- Carries the filters in the lid of a robot's dust bin. The owner takes it out by hand to wash or change them.
- Datum: the lid's inner plate, on the face toward the dirt. The plate is 2 mm thick, with an opening of 110.2 x 40.2 mm.
- Contents, from the dirt side: a mesh of 0.5 mm, foam of 3 mm, and a pleated filter of 103 x 33 x 9.1 mm with a soft seal round its edge, 3.1 mm wide before it is squeezed.
- The filter's clean face lies level with the plate's far face.
- Four posts of the lid, 3 mm in diameter, back the filter's frame against the suction. They end 0.2 mm behind it once the plate is welded in, and stand 30 mm to either side of the opening's middle and 16 mm from its long centre line.
- A foam gasket, 2 mm wide and 1.4 mm thick, seals round the opening.
- Air flows from the dirt through the filters into the lid, with up to 2,300 Pa across them.
- Fine dust, and water when it is rinsed.
- 100,000 a year.

The tray must seal under suction and come out with two fingers. It is a box moulded in ABS, 110 x 40 mm outside with walls of 1.4 mm, which leaves 0.1 mm a side in the opening.

A flange of 116 x 46 mm stops 1.0 mm from the plate and squeezes the gasket by 0.4 mm. Suction pulls the filter toward the lid: 0.0023 N/mm² × 103 × 33 mm is 7.8 N. The lid's posts take most of that, so the gasket can't count on it, and the snap beads must keep it squeezed.

On each long side a bead 30 mm long and 0.7 mm high snaps behind the plate. The long walls bend easily, so a pinch frees them.

Inside, 107.2 x 37.2 mm leaves 2.1 mm round the filter and squeezes its 3.1 mm seal by 1 mm. The floor has three windows of 32 x 31 mm. Two bars of 2.5 mm between them hold the mesh and foam.

The model, in FreeCAD:

```python
"""Filter tray. The plate's face toward the dirt is at z = 49, and z grows toward the dirt; the tray's middle is at x = 0, y = -108."""

import FreeCAD as App
import Part
from FreeCAD import Vector
from math import pi, radians, tan

SIDES = (1, -1)  # the tray's two long sides
WALL = 2
RIB_DRAFT = 0.6
BIN_SEAM_Z = 49
TRAY = (110, 40)
TRAY_Y = -108
TRAY_Z = 61
CARRIER_Z = BIN_SEAM_Z - WALL
TRAY_FLANGE_Z = BIN_SEAM_Z + 1
TRAY_BEAD, TRAY_BEAD_ANGLE = (30, 0.7, 2), 75  # the tray comes out when its long sides are pinched
TRAY_WALL = 1.4


def centred(size, at, r, grow, z):
    """A rounded rectangle's wire at height z, with its sides moved out by grow."""
    dx, dy = size[0] / 2 + grow - r, size[1] / 2 + grow - r
    corners = [(dx, dy), (-dx, dy), (-dx, -dy), (dx, -dy)]
    arcs = []
    for i, (x, y) in enumerate(corners):
        circle = Part.Circle(Vector(at[0] + x, at[1] + y, z), Vector(0, 0, 1), r)
        arcs.append(Part.ArcOfCircle(circle, i * pi / 2, (i + 1) * pi / 2).toShape())
    edges = []
    for i, arc in enumerate(arcs):
        following = arcs[(i + 1) % 4]
        edges += [arc, Part.makeLine(arc.Vertexes[-1].Point, following.Vertexes[0].Point)]
    return Part.Wire(edges)


def prism(size, at, r, grow, z0, z1, lean=RIB_DRAFT):
    """The rounded rectangle, true at z0, extruded to z1; its sides lean in by the draft, or out if that is negative."""
    base = centred(size, at, r, grow, z0)
    if not lean:
        return Part.Face(base).extrude(Vector(0, 0, z1 - z0))
    inset = abs(z1 - z0) * tan(radians(lean))
    return Part.makeLoft([base, centred(size, at, r - inset, grow - inset, z1)], True, True)


def along_x(points, x0, x1):
    """An outline through (y, z) points, extruded along x."""
    corners = [Vector(x0, y, z) for y, z in points]
    return Part.Face(Part.makePolygon(corners + corners[:1])).extrude(Vector(x1 - x0, 0, 0))


def make_filter_tray():
    at, pane, z = (0, TRAY_Y), (TRAY[0] - 14) / 3, TRAY_FLANGE_Z
    (length, height, depth), edge = TRAY_BEAD, TRAY[1] / 2
    crest = CARRIER_Z - (height - 0.1) / tan(radians(TRAY_BEAD_ANGLE))
    bead = [(edge - 0.4, CARRIER_Z), (edge + 0.1, CARRIER_Z), (edge + height, crest), (edge + height, crest - 0.2), (edge - 0.1, CARRIER_Z - depth + 0.1),
            (edge - 0.4, CARRIER_Z - depth + 0.1)]
    tray = prism(TRAY, at, 3, 0, z, CARRIER_Z - depth)
    tray = tray.fuse([prism(TRAY, at, 6, 3, z, z + TRAY_WALL, 0), prism(TRAY, at, 3, 0, z, TRAY_Z)])
    tray = tray.fuse([along_x([(TRAY_Y + side * y, v) for y, v in bead], -length / 2, length / 2) for side in SIDES])
    tray = tray.removeSplitter()
    tray = tray.cut(prism(TRAY, at, 1.6, -TRAY_WALL, CARRIER_Z - depth, TRAY_Z - TRAY_WALL))
    tray = tray.cut([prism((pane, TRAY[1] - 9), (k * (pane + 2.5), TRAY_Y), 2, 0, TRAY_Z - 2, TRAY_Z + 1, 0) for k in (-1, 0, 1)])
    return tray.removeSplitter()


result = make_filter_tray()
Part.show(result)
```
